- Fixed axle of a robot's driven wheel, with motor and brake inside the hub. 300 a year.
- Datum: z = 0 at the tyre's middle, outward positive.
- Chassis: a half-round 20 mm saddle reaches out to z -115; a flat clamp plate presses from above, from -163 to -118.
- Ball bearings, 20 bore: -60 to -48, and 22 to 34. A 0.5 shim lies inside the outer one. A 20 mm shaft seal: -69 to -62.
- Brake body, 25 bore: -42 to -24, fitted from inside. Stator, 25 bore: -8 to 12, fitted from outside. Both have keyways for 6 x 6 x 14 keys.
- One 8 mm and two 2.5 mm leads come from the chassis and leave the axle between brake and stator. The 8 mm sheath ends in the bore at -42; only its four 2.4 mm cores go on.
- Loads: 600 N shock at z = 0; 25 N m from the motor or 18 from the brake.
- Road splash. Sealant closes the bore round the leads, from -173 to -158, so that none gets past the shaft seal that way.

The leads need a 12 mm bore, so I turn the axle from thick-walled C45 tube and zinc-plate it. A shock from below bends it most at the clamp plate's edge: 600 N x 118 mm = 71 N m. There the 20 / 12 section, less its flat, has a modulus of about 620 mm3, so it sees 114 MPa, well inside C45.

A 30 mm collar from -24 to -8 gives brake and stator a shoulder each. The stator's seat is 25.02, a light press; the brake's is 24.97, so it slides on. A circlip groove holds each, and keyways on top take the torque.

The leads leave through a 10 mm slot underneath, opposite the keyways, from -34 to -9.

At the chassis end, a flat 1.5 deep and 55 long lies under the clamp plate. A flat stops rotation positively, where a round shaft would rely on friction. The outer shoulder is at 21.5, which leaves the shim its 0.5.

The part in CadQuery (millimetres):

```python
"""Front axle."""

import math
import cadquery as cq

PRESS_FIT, SLIDE_FIT = 0.02, 0.03  # interference and play of reamed, bored and finish-turned seats
LEAD_IN = 0.5  # chamfer on spigots, bores and shaft ends
FRONT_TRACK = 410
CLAMP_PLATE = (60, 45, 10)
CLAMP_Y = 64.5
HUB_FLOOR = 22
WHEEL_BEARING = (20, 42, 12)
AXLE_END, AXLE_BORE, AXLE_SEAT_D, AXLE_COLLAR, AXLE_FLAT = -173, 12, 25, (30, -24, -8), 8.5
KEY, KEY_SINK, KEY_Z = (6, 6, 14), 3.5, (-34, 3)  # DIN 6885 A
CIRCLIP = (23.9, 1.3, 1.2)  # DIN 471 for 25 mm: groove, its width, and the ring's
HUB_SHIM = (20, 26, 0.5)  # loose on the axle, chosen on assembly to take up the end play
LEAD_SLOT = (10, -34, -9)  # width, from, to; its edges are rounded by hand
BRAKE_BACK = -48
ARMATURE_T = 5.7

BRAKE_FACE, STATOR_WEB = BRAKE_BACK + ARMATURE_T + 0.3, (2, 12)
AXLE_FLAT_END = CLAMP_Y + (CLAMP_PLATE[1] - FRONT_TRACK) / 2
AXLE_SHOULDER = HUB_FLOOR - HUB_SHIM[2]


def make_front_axle():
    d, (collar, collar_low, collar_high), end = WHEEL_BEARING[0], AXLE_COLLAR, HUB_FLOOR + WHEEL_BEARING[2]
    brake, stator = AXLE_SEAT_D - SLIDE_FIT, AXLE_SEAT_D + PRESS_FIT

    # half the section, as (radius, z), with a 60 degree centre in the low end
    profile = [
        (AXLE_BORE / 2, AXLE_END + LEAD_IN / math.tan(math.radians(30))),
        (AXLE_BORE / 2 + LEAD_IN, AXLE_END),
        (d / 2 - 1.2, AXLE_END),
        (d / 2, AXLE_END + 1.2),
        (d / 2, BRAKE_BACK),
        (brake / 2 - LEAD_IN, BRAKE_BACK),
        (brake / 2, BRAKE_BACK + LEAD_IN),
        (brake / 2, collar_low),
        (collar / 2, collar_low),
        (collar / 2, collar_high),
        (stator / 2, collar_high),
        (stator / 2, AXLE_SHOULDER - LEAD_IN),
        (stator / 2 - LEAD_IN, AXLE_SHOULDER),
        (d / 2, AXLE_SHOULDER),
        (d / 2, end - LEAD_IN),
        (d / 2 - LEAD_IN, end),
        (AXLE_BORE / 2, end),
    ]
    axle = cq.Workplane("XZ").polyline(profile).close().revolve(360, (0, 0), (0, 1))

    # circlip grooves
    for low in (BRAKE_FACE - CIRCLIP[1], STATOR_WEB[1]):
        axle = axle.cut(
            cq.Workplane("XY", origin=(0, 0, low)).circle(collar / 2).circle(CIRCLIP[0] / 2).extrude(CIRCLIP[1])
        )

    # clamping flat
    flat = cq.Workplane("XY", origin=(AXLE_FLAT, 0, AXLE_END)).box(
        d - AXLE_FLAT, d, AXLE_FLAT_END - AXLE_END, centered=(False, True, False)
    )

    keyways = (
        cq.Workplane("YZ", origin=(AXLE_SEAT_D / 2 - KEY_SINK, 0, 0))
        .pushPoints([(0, z) for z in KEY_Z])
        .slot2D(KEY[2], KEY[0], 90)
        .extrude(10)
    )

    width, slot_low, slot_high = LEAD_SLOT
    lead_slot = (
        cq.Workplane("YZ")
        .center(0, (slot_low + slot_high) / 2)
        .slot2D(slot_high - slot_low, width, 90)
        .extrude(-collar)
    )
    return axle.cut(flat).cut(keyways).cut(lead_slot)


result = make_front_axle()
```
